- Guides a small foot pad that presses on a force sensor in a walking robot's sole. Any friction along it falsifies the reading.
- Datum: the sole's lower face, heights upward.
- Seat in the foot: 14.1 mm across and 12 mm deep, with the 0.2 mm sensor on its floor. The bush must not touch the sensor. A groove for the sensor's tail, 5.6 mm wide, runs down the seat's whole depth on the side toward the foot's middle.
- Pad's stem: 10.8 mm, moving 0.3 mm up and down. Between heights 3.9 and 7.8 it has a narrower neck.
- An M3 screw comes in from one side at height 6, through the bush, and reaches into that neck.
- Side load when the foot scuffs: 150 N, at the floor, 4 mm below the datum.
- Carpet dust; 32 a year.

Friction comes first, so the bush is PTFE and needs no grease that would hold dust. The stem touches it above and below its neck, at mean heights of 9.4 and 2.1 mm. A scuff acts below both, so the lower band takes 150 N x 13.4 / 7.3 = 275 N. On 10.8 x 3.6 mm that is 7 MPa, which PTFE stands only briefly, so the bush is a wearing part. Toward the tail's groove 5.6 mm of that width has no metal behind it, and the other 5.2 x 3.6 mm takes up to 15 MPa. There plain PTFE yields, so as drawn the bush misses the side load. It must be turned from bronze-filled PTFE, which bears about 17 MPa and slides nearly as easily. It still wears first on that side, so play there tells when to change it.

It is turned from rod, 14.14 mm outside, so it presses into the seat with 0.04 mm. The bore is 11 mm. Pressing closes it slightly, and most of the 0.2 mm around the stem remains.

At 11.3 mm long it sits flush with the sole and ends 0.5 mm below the sensor. One 3.4 mm hole through the wall, 6 mm up, lets the M3 screw pass. The same screw then keeps the bush from creeping out.

The model, in CadQuery:

```python
"""Puck bush."""

import cadquery as cq

LEAD = 0.5  # the screw hole's cut begins so far outside the seat's radius
CLEAR = {2.5: 2.9, 3: 3.4, 4: 4.5, 5: 5.5, 6: 6.6}  # ISO 273 clearance holes
SOLE_Z = 4
PUCK_STEM = 11
PUCK_BORE = 14.1
BUSH_L = 11.3
KEEPER_Z = 10


def tube(bore, outside, length, edge=0.3):
    return (
        cq.Workplane("XY")
        .circle(outside / 2)
        .circle(bore / 2)
        .extrude(length)
        .faces("<Z or >Z")
        .edges()
        .chamfer(edge)
    )


def make_puck_bush():
    """PTFE, pressed in flush with the sole; the puck's screw passes through its wall and keeps it"""
    screw_hole = (
        cq.Workplane("YZ", origin=(PUCK_BORE / 2 + LEAD, 0, KEEPER_Z - SOLE_Z))
        .circle(CLEAR[3] / 2)
        .extrude(-PUCK_BORE / 2)
    )
    return tube(PUCK_STEM, PUCK_BORE + 0.04, BUSH_L).cut(screw_hole)


result = make_puck_bush()
```
